- An infrared distance sensor looks down through a dark plastic band to find stair edges. Light reflected inside the band must not reach its receiver; this part closes the path between them.
- Datum: the sensor's front face and axis.
- Sensor face: 16 mm across, with two half-round windows inside a 13 mm circle, divided by an upright 1.5 mm web. Emitter on one side, receiver on the other, each 3.5 mm from the axis, with 8 × 8 zones in 45°. The windows stand 2 mm proud of the face; the part is slipped over them and glued on.
- Band: upright, its smooth inner face crossing the axis 8 mm ahead. Its upper edge lies 8 mm above that point. The axis dips 30° below level.
- At assembly the band slides upward past the part, after the sensor is in place.
- Positions scatter by a few tenths of a millimetre.
- Indoor dust, little heat.
- 3,000 a year.

The gap varies, so the part has to be soft: pressed natural rubber, made 0.6 mm too long square to the band.

It is a 17 mm tube with 2 mm walls. An upright wall, 1.5 mm thick, runs through to the band and splits it into two half-round channels. Light from the emitter then has no path along the band's inner face to the receiver. The channels match the sensor's windows. From the middle of each window a 45° cone spreads 2.5 mm over the 6 mm to the band, and the dividing wall is 2.75 mm away, so the cone passes. The lower corners of the square field strike the walls, so the two lower corner zones must be left out.

The front end is cut at 30° to lie flat on the band. That makes the lower side the longest, and the rising band would catch it and fold it over. I cut this tip back square to the axis, at 12.4 mm. At the lowest point the inner edge is still squeezed by 0.56 mm, and the outer corner starts 0.44 mm behind the band's face, so the band doesn't catch it. The outer rim at the top is not squeezed all the way out: the band ends 0.5 mm above the channels there.

For the sake of this tip the outside is 1 mm wider than the sensor's face. With a 16 mm outside, the corner of the same cut would start only 0.19 mm behind the band's face, which the scatter can use up. Cut back to 11.8 mm, the inner edge would only just touch: with the band 0.3 mm farther off, the foot of the dividing wall would stand up to 0.3 mm clear, and light would pass under it to the receiver.

Both channels run straight along the axis, so two pins on the mould's core form them, and the part pulls off in one direction.

The model, in build123d:

```python
"""Cliff boot. The sensor's front face lies on z = 0 and looks along -z; +y is the upper side."""

from functools import cache
from build123d import *

CLIFF_DIP = 30
BOOT_D = 17
CHANNEL_D = 13  # round both channels
BOOT_WALL = 1.5  # between the channels
BOOT_L = 8
BOOT_TIP = 12.4  # where the lower tip is cut back
BOOT_SQUEEZE = 0.6
DOWN = Vector(0, 0, -1)
X = Vector(1, 0, 0)
BELOW = (Align.CENTER, Align.CENTER, Align.MAX)
BOOT_END = Plane(DOWN * BOOT_L, X, DOWN.rotate(Axis.X, CLIFF_DIP))  # the band's inner face, seen from the sensor's front face


def boot_bores():
    """One for the emitter and one for the receiver."""
    with BuildSketch() as halves:
        Circle(CHANNEL_D / 2)
        Rectangle(BOOT_WALL, BOOT_D, mode=Mode.SUBTRACT)
    return halves.sketch


@cache
def boot_outside():
    """Its end is cut to lie on the band, and bevelled below, where the band comes up past it."""
    end = BOOT_END.offset(BOOT_SQUEEZE)
    with BuildPart() as boot:
        Cylinder(BOOT_D / 2, 2 * BOOT_L, align=BELOW)
        split(bisect_by=end, keep=Keep.BOTTOM)
        split(bisect_by=Plane(DOWN * BOOT_TIP, X, DOWN), keep=Keep.BOTTOM)
    return boot.part


@cache
def make_cliff_boot():
    """Shuts the sensor's light path up to the band, with a wall between emitter and receiver, so that the band's dust and scuffs give no echo."""
    with BuildPart() as boot:
        add(boot_outside())
        extrude(boot_bores(), -2 * BOOT_L, mode=Mode.SUBTRACT)
    return boot.part


result = make_cliff_boot()
```
